A camera and lamp, 0.3 kg together with their carrier, tilt inside a sealed tube of 144 bore. One of these plates stands at each end of the carrier and turns on a bearing; 300 a year, one design for both ends.

Datum: tilt axis, x toward the lens, and the plate's face toward the tube's end; mm.

- Bearing 10 × 19 × 5, flush with that face, held against a push from outside.
- On the inner side at one end: a gear wheel 5 thick, bore 26, three 3.4 holes on radius 19 at 0°, 120° and 240°. Peak torque 0.8 N m.
- Camera plate: 6 thick, its middle at x 41, with M3 threads in its ends at ±13 across.
- Front sheet: bent to an inner radius of 65 over ±45°, screwed radially at ±35°, 2.5 from the datum face.
- Everything stays within radius 71. Dry air; low weight ahead of the axis.

The plate ties four things to one axis, so it is milled from 6061-T6 with the bearing seat, wheel seat and screw holes located from the same centre.

It is 5 thick, as wide as the bearing. That leaves no shoulder, so a boss rises 2 mm on the inner side: the 19.03 seat stops 5 deep, and a lip with a 16.5 throat holds the bearing. The boss is 25.94 across outside and also centres the wheel. Three M3 threads then carry 0.8 / (3 × 0.019) = 14 N each at peak torque. On the plate without a wheel they stay empty.

The front edge follows the sheet's 65 radius, and two M2.5 threads enter it at mid-thickness. Behind, the outline closes tangentially round a hub of radius 26, which leaves 5.5 mm outside the wheel's threads.

Three 12 mm windows take 4.6 g out of each plate ahead of the axis, where weight loads the tilt motor.

The part in build123d (millimetres):

```python
"""Chassis side. x points ahead; z = 0 is the face toward the cap."""

from functools import cache
from math import acos, cos, degrees, radians, sin, tan
from build123d import *

def polar(r, angle):
    return r * cos(radians(angle)), r * sin(radians(angle))


FACE_R = 65
FACE_HALF = 45
FACE_SCREW_ANGLE = 35
SIDE_T, SIDE_HUB_R, SIDE_BOSS_D, SIDE_BOSS_H, PIVOT_D, PIVOT_W = 5, 26, 26, 2, 19, 5
PIVOT_SEAT_D = PIVOT_D + 0.03  # for retaining compound
PIVOT_THROAT_D, SIDE_WINDOW_D, SIDE_WINDOWS = 16.5, 12, [(28, -24), (53, 0), (28, 24)]
WHEEL_SCREWS = [polar(19, a) for a in (0, 120, 240)]
PLATE_U = 38
PLATE_T = 6
PLATE_SCREW_Z = 13
FACE_TAP = (2.5, 6)
PITCH = {1.6: 0.35, 2: 0.4, 2.5: 0.45, 3: 0.5, 4: 0.7, 5: 0.8, 6: 1}
CLEAR = {1.6: 1.8, 2: 2.4, 2.5: 2.9, 3: 3.4, 4: 4.5, 5: 5.5, 6: 6.6}
UP, DOWN = (Align.CENTER, Align.CENTER, Align.MIN), (Align.CENTER, Align.CENTER, Align.MAX)


def outline(points, plane=Plane.XY):
    """A closed outline through the points; a third number rounds that corner."""
    with BuildSketch(plane) as sketch:
        corners = [p[:2] for p in points]
        clockwise = sum(a[0] * b[1] - a[1] * b[0] for a, b in zip(corners, corners[1:] + corners[:1])) < 0
        Polygon(*(corners[::-1] if clockwise else corners), align=None)
        for p in points:
            if len(p) > 2 and p[2]:
                fillet(sketch.vertices().sort_by_distance((*p[:2], 0))[0], p[2])
    return sketch.sketch


def half_section(points):
    """The half section (r, z) of a round piece."""
    return outline(points, Plane.XZ)


def facing(origin, outward, across=None):
    """A place on a face: its z points out of the material."""
    return Plane(origin, x_dir=across, z_dir=outward).location


def radial(radius, angle, z):
    """A place on a round wall, its z pointing away from the axis."""
    return facing((*polar(radius, angle), z), (*polar(1, angle), 0), (0, 0, 1))


def drill_depth(d, depth):
    """How deep the tap drill's full diameter goes for a blind thread."""
    return depth + 3 * PITCH[d]


@cache
def tap_form(d, depth):
    core, deep = (d - PITCH[d]) / 2, drill_depth(d, depth)
    with BuildPart() as form:
        revolve(half_section([(0, 0), (d / 2, 0), (d / 2, -depth), (core, -depth), (core, -deep), (0, -deep - core * tan(radians(31)))]), Axis.Z)
    return form.part


def tapped(d, depth):
    """A blind tapped hole at each of the current locations."""
    add(tap_form(d, depth), mode=Mode.SUBTRACT)


def drilled(d, depth):
    Cylinder(d / 2, depth, align=DOWN, mode=Mode.SUBTRACT)


touch = FACE_HALF + degrees(acos(SIDE_HUB_R / FACE_R))
with BuildPart() as side:
    with BuildSketch():
        with BuildLine():
            ThreePointArc(polar(FACE_R, -FACE_HALF), (FACE_R, 0), polar(FACE_R, FACE_HALF))
            ThreePointArc(polar(SIDE_HUB_R, touch), (-SIDE_HUB_R, 0), polar(SIDE_HUB_R, -touch))
            for s in (-1, 1):
                Line(polar(FACE_R, s * FACE_HALF), polar(SIDE_HUB_R, s * touch))
        make_face()
        with Locations(*SIDE_WINDOWS):
            Circle(SIDE_WINDOW_D / 2, mode=Mode.SUBTRACT)
    extrude(amount=SIDE_T)
    Cylinder(SIDE_BOSS_D / 2 - 0.03, SIDE_T + SIDE_BOSS_H, align=UP)
    Hole(PIVOT_THROAT_D / 2)
    with Locations(facing((0, 0, 0), (0, 0, -1))):
        drilled(PIVOT_SEAT_D, PIVOT_W)
        Cone(PIVOT_D / 2 - 0.02, PIVOT_D / 2 + 0.3, 0.3, align=DOWN, mode=Mode.SUBTRACT)
    with Locations(*WHEEL_SCREWS):
        Hole(3 / 2)
    with Locations(*[(PLATE_U + PLATE_T / 2, s * PLATE_SCREW_Z) for s in (-1, 1)]):
        Hole(CLEAR[3] / 2)
    with Locations(*[radial(FACE_R, s * FACE_SCREW_ANGLE, SIDE_T / 2) for s in (-1, 1)]):
        tapped(*FACE_TAP)

result = side.part
```
